- This cover closes the outer side of a robot's shoulder and carries the entry where the cable harness goes in.
- Datum: the housing's machined face; heights count outward.
- Housing: 92 mm H7 bore, 18 mm deep; four M4 threads on a 103 mm circle, at 45 degrees to the upper arm's length.
- Cable entry: an oblong flange 66 x 46 mm with two M4 screws 54 mm apart, on a line across the upper arm. Harness plugs need a clear hole of 40 mm.
- The harness bends straight after the hole, into the housing, and must not chafe.
- Dust and coolant mist must stay out.
- Load: the pull of the harness only.
- 300 a year.

A round piece with almost no load, 300 times a year, does not earn a casting pattern. I turn it from 6061 bar in two chuckings, then drill and tap it.

A spigot 6 mm long centres it in the 92 mm bore. It carries a groove 1.2 mm deep for an O-ring of 1.5 mm cord, which is squeezed by a fifth and keeps the mist out of this joint.

The rim is 112 mm across and 3 mm thick, wide enough for M4 button heads on the 103 mm circle. Inside it the cover rises to a crown of 13 mm. The flat on top is about 69 mm across, so the 66 mm flange lies fully on it.

The back is hollowed to leave 6 mm under the crown, which gives the entry's M4 screws 6 mm of thread. The 40 mm hole has its inner edge rounded to 3 mm, where the harness turns into the housing.

Laid dry, the entry's flange would let mist creep in: it overlaps the hole by only 3 mm at the sides, and its two M4 threads run through to the inside. An O-ring does not fit there, as a groove 2 mm wide would leave walls of half a millimetre. So the flange goes on a bead of sealant, laid round the hole, and both screws go in with medium thread lock all round their threads, which seals the way under their heads too. Whoever takes the entry off cleans both faces and the threads, and seals them afresh.

CAD program (build123d, mm):

```python
"""Shoulder cover."""

import math
from collections import namedtuple
from build123d import *

ARM_SIDE = 165
STOCK = 3        # machining allowance on castings
LEAD = 0.5       # lead-in chamfer of seats and spigots, and the break of cut edges that a hand meets
PLAY = 0.03      # comes off the diameter of every spigot
PITCH = {3: 0.5, 4: 0.7, 5: 0.8, 6: 1, 8: 1.25, 10: 1.5, 22: 1, 32: 1.5}   # M22: ring nut; M32: gland
CLEAR = {3: 3.4, 4: 4.5, 5: 5.5, 6: 6.6, 8: 9, 10: 11}
X, Y, Z = Vector(1, 0, 0), Vector(0, 1, 0), Vector(0, 0, 1)
Holes = namedtuple("Holes", "face points kind d depth through sink", defaults=(False, None))
Seat = namedtuple("Seat", "face d above steps")


def facing(normal, x=0, y=0, z=0):
    """A face that looks along normal. Its own x is the piece's x, or y on faces that look along x."""
    return Plane((x, y, z), x_dir=Y if abs(normal.X) > 0.99 else X if abs(normal.X) < 0.01 else Z.cross(normal), z_dir=normal)


def polar(r, angle):
    return r * math.cos(math.radians(angle)), r * math.sin(math.radians(angle))


def circle(d, count, start=0):
    return [polar(d / 2, start + 360 * k / count) for k in range(count)]


def pair(w):
    return [(-w / 2, 0), (w / 2, 0)]


Reducer = namedtuple("Reducer", "flange_d flange body_d body hub_d output pilot_d pilot bolts screw out_bolts out_screw out_depth")
CYCLO_20 = Reducer(145, 20, 124, 36, 105, 40, 124, 16, circle(135, 12, 15), 6, circle(70, 8, 22.5), 10, 18)
CYCLO_42 = Reducer(159, 14, 136, 36, 118, 40, 136, 16, circle(148, 16, 11.25), 6, CYCLO_20.out_bolts, 10, 18)
ENTRY_HOLE = 40
ENTRY_BOLTS = pair(54)
REDUCER_2_Y = 88
Tube = namedtuple("Tube", "length flange_d flange spigot_d end_r belly_r end_bore belly_bore flutes flute_length flute_depth flute_r bolts screw dowel")
UPPER_TUBE = Tube(510, 127, 8, 96, 47, 61.5, 41, 54.5, 8, 390, 2.8, 35, circle(113, 12, 15), 6, (56.5, 0))
SPIGOT = 4
NECK_R = UPPER_TUBE.flange_d / 2
SHOULDER_NECK = 120
SHOULDER_R = 80
SHOULDER_IN = -55
SHOULDER_COVER_Y = 45
SHOULDER_WEB = 12
SHOULDER_HUB_Y = REDUCER_2_Y + CYCLO_42.output - ARM_SIDE
COVER_D, COVER_BORE, COVER_RIM, COVER_CROWN = 112, 92, 3, 13
NECK_STEPS = [(UPPER_TUBE.spigot_d, SPIGOT + 1, True)]
SHOULDER_SEATS = [
    Seat(facing(-Y, y=SHOULDER_IN), 2 * SHOULDER_R + 2, 10, [(CYCLO_42.body_d + 4, 15, False), (CYCLO_42.hub_d, SHOULDER_HUB_Y - SHOULDER_IN, True)]),
    Seat(facing(Y, y=SHOULDER_COVER_Y), COVER_D + 3, 20, [(COVER_BORE, 18, True), (COVER_BORE - 1, SHOULDER_COVER_Y - SHOULDER_HUB_Y - SHOULDER_WEB, False)]),
    Seat(facing(Z, z=SHOULDER_NECK), 2 * NECK_R + 4, STOCK, NECK_STEPS)]
SHOULDER_COVER = Holes(SHOULDER_SEATS[1].face, circle(103, 4, 45), "tap", 4, 8.5)
Profile = namedtuple("Profile", "outside inside")


def spigot(d):
    return (d - PLAY) / 2


def o_ring_spigot(d):
    """A spigot 6 long with the groove for a 1.5 cord."""
    return [(spigot(d), -6, -LEAD), (spigot(d), -4), (d / 2 - 1.2, -4), (d / 2 - 1.2, -2), (spigot(d), -2), (spigot(d), 0)]


SHOULDER_COVER_PROFILE = Profile([*o_ring_spigot(COVER_BORE), (COVER_D / 2, 0), (COVER_D / 2, COVER_RIM, -LEAD), (47, COVER_RIM), (37, COVER_CROWN, 6)],
                                 [(42, -6), (42, 2), (37, COVER_CROWN - 6), (ENTRY_HOLE / 2, COVER_CROWN - 6, 3), (ENTRY_HOLE / 2, COVER_CROWN)])
COVER_ENTRY = Holes(facing(Z, z=COVER_CROWN), ENTRY_BOLTS, "tap", 4, 6, True)      # thread lock seals these threads, and a bead of sealant the flange
SHOULDER_COVER_BOLTS = Holes(facing(Z, z=COVER_RIM), SHOULDER_COVER.points, "drill", CLEAR[4], COVER_RIM, True)


def corners(points):
    """A closed outline as (point, radius of the arc that leads to it; positive to the left, 0 for a line)."""
    path = []
    for before, here, after in zip(points[-1:] + points[:-1], points, points[1:] + points[:1]):
        if len(here) == 2:
            path.append((here, 0))
            continue
        at = Vector(here[:2])
        back, on = (Vector(before[:2]) - at).normalized(), (Vector(after[:2]) - at).normalized()
        leg = here[2] / math.tan(math.radians(back.get_angle(on)) / 2) if here[2] > 0 else -here[2]
        path += [(tuple(at + back * leg)[:2], 0), (tuple(at + on * leg)[:2], math.copysign(max(here[2], 0), on.cross(back).Z))]
    return path


def outline(points, plane=Plane.XY):
    path = corners(points)
    edges = []
    for (a, _), (b, r) in zip(path[-1:] + path, path):
        a, b = Vector(a), Vector(b)
        if r:
            sag = r - math.copysign(math.sqrt(r * r - (b - a).length ** 2 / 4), r)
            edges.append(Edge.make_three_point_arc(a, (a + b) / 2 + (b - a).normalized().cross(Z) * sag, b))
        elif (b - a).length > 1e-6:
            edges.append(Edge.make_line(a, b))
    return plane * Face(Wire(edges))


def spin(points, plane=Plane.XY, mode=Mode.ADD):
    """Revolves (radius, height) about the plane's normal."""
    revolve(outline(points, Plane(plane.origin, x_dir=plane.x_dir, z_dir=-plane.y_dir)), Axis(plane.origin, plane.z_dir), mode=mode)


def spots(holes, lift=0):
    """The place of each hole's mouth, lifted along the face's normal."""
    return [holes.face.location * Pos(u, v, lift) for u, v in holes.points]


def drill_size(holes):
    """The drill's diameter, and the depth of its full diameter."""
    if holes.kind == "tap":
        return holes.d - PITCH[holes.d], holes.depth + 2 * PITCH[holes.d]
    return (round(holes.d - 0.2, 1), holes.depth + 0.6) if holes.kind == "ream" else (holes.d, holes.depth)


def drill(*patterns):
    """Cuts patterns of holes; blind ones end in the drill's point."""
    cutters = []
    for holes in patterns:
        r, (core, deep) = holes.d / 2, drill_size(holes)
        wall = [(holes.sink[0] / 2, 0.5), (holes.sink[0] / 2, -holes.sink[1]), (r, -holes.sink[1])] if holes.sink else [(r, 0.5)]
        depth = max(holes.depth + 0.5 * holes.through, 0.5 - wall[-1][1])
        end = [(0, -depth)] if holes.through else [(core / 2, -depth), (core / 2, -deep), (0, -deep - core / 2 * math.tan(math.radians(20)))]
        cutter = Solid.revolve(outline([(0, 0.5), *wall, (r, -depth), *end], Plane.XZ), 360, Axis.Z)
        cutters += [at * cutter for at in spots(holes)]
    add(cutters, mode=Mode.SUBTRACT)


def turn(profile):
    spin(profile.outside + profile.inside[::-1])


with BuildPart() as part:
    turn(SHOULDER_COVER_PROFILE)
    drill(SHOULDER_COVER_BOLTS, COVER_ENTRY)

result = part.part
```
